- The front of a fibre receptacle: it enters an LC plug and guides the plug's Ø1.25 ferrule into a split sleeve.
- Datum: the face that passes the plug's push of 6 N to a rib in the housing. "Ahead" is toward the plug.
- The plug takes a Ø2.9 tube, whose tip is 4.8 ahead.
- The split sleeve, Ø1.62 x 4.5, must float; it lies from 3.8 ahead to 0.7 behind.
- A bush enters from behind, as far as 1.2 ahead: Ø2.42 js7. It brings the plug's push and must not slip.
- A V cradle holds Ø4.0, with room up to 1.7 ahead.
- Needed: 200,000 a year. Nothing is welded to it.

With no weld to make, free-cutting 303 stainless can be used. The part is turned from bar, the collar and all bores first, then the outside of the tip.

The tip is Ø2.9 with a 0.2 chamfer. Its mouth is Ø1.35 for 0.9, which lets the ferrule in but keeps the sleeve from coming out. Behind it the chamber is Ø1.7, so the sleeve has 0.04 all round and can centre itself on the ferrules. The wall there is 0.6.

The rear bore is 2.4 JS7 and 1.2 deep: the bush is 0.02 tight in it at nominal size, and the plug's push passes through this grip. The collar round it is Ø4.0 and 1.6 long. It lies in the cradle, and its rear face bears on the rib.

The part in CadQuery (millimetres):

```python
"""Receptacle nose. z = 0 is its tip and z rises away from the plug; the brief's datum, the rear face, is at z = 4.8."""

import cadquery as cq

PORT_END = 3.3
CATCH_X = -5.7
STUB_X = CATCH_X + 9.9
SNOUT_D = 2.9
SNOUT_L = 4.0
SNOUT_X, COLLAR_X, COLLAR_D = STUB_X - SNOUT_L, PORT_END + 0.1, 4.0
ENTRY_D = 1.35
ENTRY_L = 0.9
CHAMBER_D = 1.7
CHAMFER = 0.2
BUSH_X = 3.8
BUSH_D = 2.4
NECK_X = 5.0


def turned(profile):
    """Revolves a profile of (z, diameter) about z."""
    return (
        cq.Workplane("XZ")
        .polyline([(d / 2, z) for z, d in profile])
        .close()
        .revolve(360, (0, 0, 0), (0, 1, 0))
    )


length, collar, seat = NECK_X - SNOUT_X, COLLAR_X - SNOUT_X, BUSH_X - SNOUT_X
snout = turned([(0, SNOUT_D - 2 * CHAMFER), (CHAMFER, SNOUT_D), (collar, SNOUT_D), (collar, COLLAR_D), (length, COLLAR_D), (length, BUSH_D), (seat, BUSH_D),
                (seat, CHAMBER_D), (ENTRY_L, CHAMBER_D), (ENTRY_L, ENTRY_D), (CHAMFER, ENTRY_D), (0, ENTRY_D + 2 * CHAMFER)])

result = snout
```
